In a punch press's largest tool, a sliding guide leads the punch, presses the sheet onto the die and strips it afterwards. Heights are from the guide's lower face at rest.

- Turret holder: bore 110 mm from 5 to 66 mm, then 125 mm up to 115 mm. The guide slides 23 mm down in it at each hit in 2 mm sheet.
- Lifter spring: 111 mm inside, 124 mm outside, from 66 to 122 mm. It pushes the guide up with 285 N.
- Stop ring above: hole 112 mm, underside at 128 mm.
- Punch: body 91.96 mm, cutting end 88.9 mm, with its tip 1 mm up at rest.
- Spring collar: thread M96 x 1, 10 mm long, under a 110 mm rim that rests on the guide's top at 128 mm. It presses down with up to 20 kN, in 6.35 mm sheet.
- Coated sheet must not be marked.
- It works in oil mist. 60 a year.

Everything about this guide is sliding: outside in the holder, inside on the punch. It is turned from 42CrMo4, nitrided for hard surfaces, then ground outside and honed inside.

The outside is 109.96 mm, which leaves 0.04 mm of play in the holder. The 92 mm bore has the same play on the punch. The wall between them is 9 mm.

At the bottom a lip 5 mm thick closes in to 89.4 mm, only 0.25 mm from the punch all round. The sheet is thus held close to the cut and can't follow the punch up. The lower face spreads the spring's 20 kN over 2,880 mm², or 6.9 N/mm², and its outer edge is chamfered.

At the top a flange of 124 mm, 6 mm thick, covers the lifter spring and gives the stop ring 5 mm to catch all round. It is small enough to sink into the holder's 125 mm bore at a hit. The collar's thread ends in a 3 mm relief.

The part in build123d (millimetres):

```python
"""Guide D. z runs up from the die's top; at rest the guide's lower face lies at z = 25."""

from typing import NamedTuple
from build123d import *

RIGHT = (1, 0, 0)
BACK = (0, 1, 0)
FRONT = (0, -1, 0)
UP = (0, 0, 1)
HERE = Location()
CUT = Mode.SUBTRACT


def facing(at, way):
    """A place whose z points along way; its x stays level."""
    across = Vector(RIGHT) if abs(way[2]) == 1 else Vector(UP).cross(Vector(way))
    return Plane(at, x_dir=across, z_dir=way).location


def pointing(place, way=UP):
    """Where an axis of a place points."""
    return tuple(round(v, 6) + 0 for v in (place * Pos(way)).position - place.position)


def each(outer, inner):
    return [a * b for a in outer for b in inner]


def span(size, middle=0):
    return (middle - size / 2, middle + size / 2)


def middle(ends):
    return sum(ends) / 2


def corners(u, v, radius=0):
    return [(u[0], v[0], radius), (u[1], v[0], radius), (u[1], v[1], radius), (u[0], v[1], radius)]


NECK_R = 0.75


class Tool(NamedTuple):
    guide: float
    body: float
    point: float
    die: float
    stem: float
    pitch: float
    slug: float

    @property
    def collar(self):
        """The thread, of pitch 1, by which the collar screws into the guide."""
        return self.body + 4


class Coil(NamedTuple):
    bore: float
    wire: float
    turns: int
    free: float
    grams: int

    @property
    def outer(self):
        return self.bore + 2 * self.wire


TOOLS = {  # thick turret tooling
    "A": Tool(26, 16, 10, 25.4, 12, 1.25, 16),
    "B": Tool(47.8, 32, 25, 47.6, 20, 1.5, 36),
    "C": Tool(70, 52, 45, 88.9, 30, 1.5, 56),
    "D": Tool(110, 92, 88.9, 125.4, 40, 1.5, 96),
}
LIFTERS = {"A": Coil(29, 2.5, 5, 77, 26), "B": Coil(49, 4, 4, 79, 95), "C": Coil(71, 5, 3, 89, 170), "D": Coil(111, 6.5, 2, 107, 340)}
SLOT_PUNCH = (30, 5)
SLOT_CORNER = 0.5
GUIDE_Z, GUIDE_FLANGE, LIFTER_SEAT_Z, KEY_PIN_Z = (25, 153), 6, 91, 80
PUNCH_BODY_Z = (50, 143)
LIFTER_Z = (LIFTER_SEAT_Z, GUIDE_Z[1] - GUIDE_FLANGE)
TOOL_PLAY = 0.04
STRIPPER_PLAY = 0.5
STRIPPER_PLATE = 5
KEY_PIN_HOLE = 4.98
SKETCH_PLANES = {"x": (Plane.YZ, RIGHT), "y": (Plane.XZ, BACK), "z": (Plane.XY, UP)}


def barrel(d, z, at=(HERE,), mode=Mode.ADD):
    """A cylinder between two heights on the z of each place."""
    with Locations(*each(at, [Pos(0, 0, middle(z))])):
        Cylinder(d / 2, abs(z[1] - z[0]), mode=mode)


def bore(d, z, at=(HERE,)):
    barrel(d, z, at, CUT)


def outline(points):
    """A sketch through corners (u, v) or (u, v, radius)."""
    with BuildSketch(mode=Mode.PRIVATE) as sketch:
        with BuildLine():
            Polyline(*[p[:2] for p in points], close=True)
        make_face()
        for u, v, radius in (p for p in points if len(p) > 2 and p[2]):
            fillet(sketch.vertices().sort_by_distance((u, v, 0))[0], radius)
    return sketch.sketch


def prism(axis, section, ends, mode=Mode.ADD, at=(HERE,)):
    """A section, (y, z), (x, z) or (x, y), extruded between two values on the axis."""
    plane, way = SKETCH_PLANES[axis]
    sketch = outline(section) if isinstance(section, list) else section
    faces = [place * Pos(Vector(way) * min(ends)) * plane.location * face for place in at for face in sketch.faces()]
    extrude(faces, amount=abs(ends[1] - ends[0]), dir=pointing(at[0], way), mode=mode)


def turned(points, mode=Mode.ADD):
    """A profile of (diameter, z) revolved about z."""
    revolve(Plane.XZ * outline([(p[0] / 2, *p[1:]) for p in points]), Axis.Z, mode=mode)


def shaft(start, *steps, lead=1, hole=0):
    """Steps of (diameter, up to z) from start upward, with a lead-in at both ends."""
    points, z = [], start
    for d, to in steps:
        points += [(d, z), (d, to)]
        z = to
    first, last = steps[0][0], steps[-1][0]
    turned([(hole, start), (first - 2 * lead, start), (first, start + lead), *points[1:-1], (last, z - lead), (last - 2 * lead, z), (hole, z)])


def neck(d, shoulder, way=1, pitch=1):
    """The rounded undercut of a hardened piece, in which the grinding wheel or a thread runs out."""
    floor, last = d - 2 * NECK_R * pitch, shoulder + way * 2 * pitch
    turned([(d + 0.2, shoulder), (floor, shoulder, NECK_R), (floor, last, NECK_R), (d + 0.2, last)], CUT)


def slot_outline(play=0):
    return corners(*(span(size + play) for size in SLOT_PUNCH), SLOT_CORNER + play / 2)


def point_hole(tool, slot, z, play):
    if slot:
        prism("z", slot_outline(play), z, CUT)
    else:
        bore(tool.point + play, z)


kind = "D"
slot = False

tool = TOOLS[kind]
with BuildPart() as part:
    shaft(GUIDE_Z[0], (tool.guide - TOOL_PLAY, LIFTER_Z[1]), (LIFTERS[kind].outer, GUIDE_Z[1]))
    neck(tool.guide - TOOL_PLAY, LIFTER_Z[1], -1)
    bore(tool.body, (GUIDE_Z[0] + STRIPPER_PLATE, GUIDE_Z[1]))
    bore(tool.collar, (PUNCH_BODY_Z[1], GUIDE_Z[1]))
    bore(tool.collar + 0.4, (PUNCH_BODY_Z[1] - 3, PUNCH_BODY_Z[1]))
    point_hole(tool, slot, GUIDE_Z, STRIPPER_PLAY)
    if slot:
        bore(KEY_PIN_HOLE, (0, tool.guide), [facing((0, 0, KEY_PIN_Z), FRONT)])

result = part.part
```
